The moving end of a cable chain sits high above a robot's carriage. Something has to hold it there and also lead cables down to the deck.
1. It stands upright between a foot plate and a shelf, 248.4 mm apart, and is fixed to both.
2. Six cables and hoses, up to 10 mm thick, run down it side by side at 11 mm pitch, protected from knocks. A rubber edging on the shelf takes up to 2 mm all round.
3. The chain pulls with up to 100 N, 267 mm above the foot, square to the row of cables.
4. 30 a year.

Post and cable duct can be the same thing: a length of rectangular tube. The cables choose its size. Six at 11 mm pitch make a row 65 mm wide, so an 80 x 40 tube with a 2 mm wall, 76 x 36 inside, takes them with the edging in place and room to feed them through.

The pull comes across the narrow side, the weaker way: 100 N x 267 mm / 6,360 mm³ = 4 MPa. A thinner wall would still hold, but 2 mm is easier to weld to plate without burning through.

It is S235, sawn square to 248.4 mm, with no holes. The length matters, because it sets the height at which the chain's upper run lies.

The part in CadQuery (millimetres):

```python
"""Chain post."""

import math
import cadquery as cq

BEAM_TOP = 2625
TRAY_T = 2
BEARER_H = 20
TRAY_Z = BEAM_TOP + BEARER_H
X_CHAIN_PITCH = 88
LINK_TURN = 30
LINK_SEAT = 14.2
CHAIN_Z = TRAY_Z + TRAY_T + LINK_SEAT
CHAIN_TOP = CHAIN_Z + X_CHAIN_PITCH / math.tan(math.radians(LINK_TURN / 2))
DECK_TOP = 2716
DUCT = (40, 80)
SHELF_T = 5
DUCT_FOOT_T = 6
DUCT_H = round(CHAIN_TOP - LINK_SEAT - SHELF_T - DECK_TOP - DUCT_FOOT_T, 1)


def tube(w, h, wall, length):
    outer = cq.Workplane("XY").rect(w, h).extrude(length).edges("|Z").fillet(2 * wall)
    bore = cq.Workplane("XY").rect(w - 2 * wall, h - 2 * wall).extrude(length).edges("|Z").fillet(wall)
    return outer.cut(bore)


duct = tube(*DUCT, 2, DUCT_H)

result = duct
```
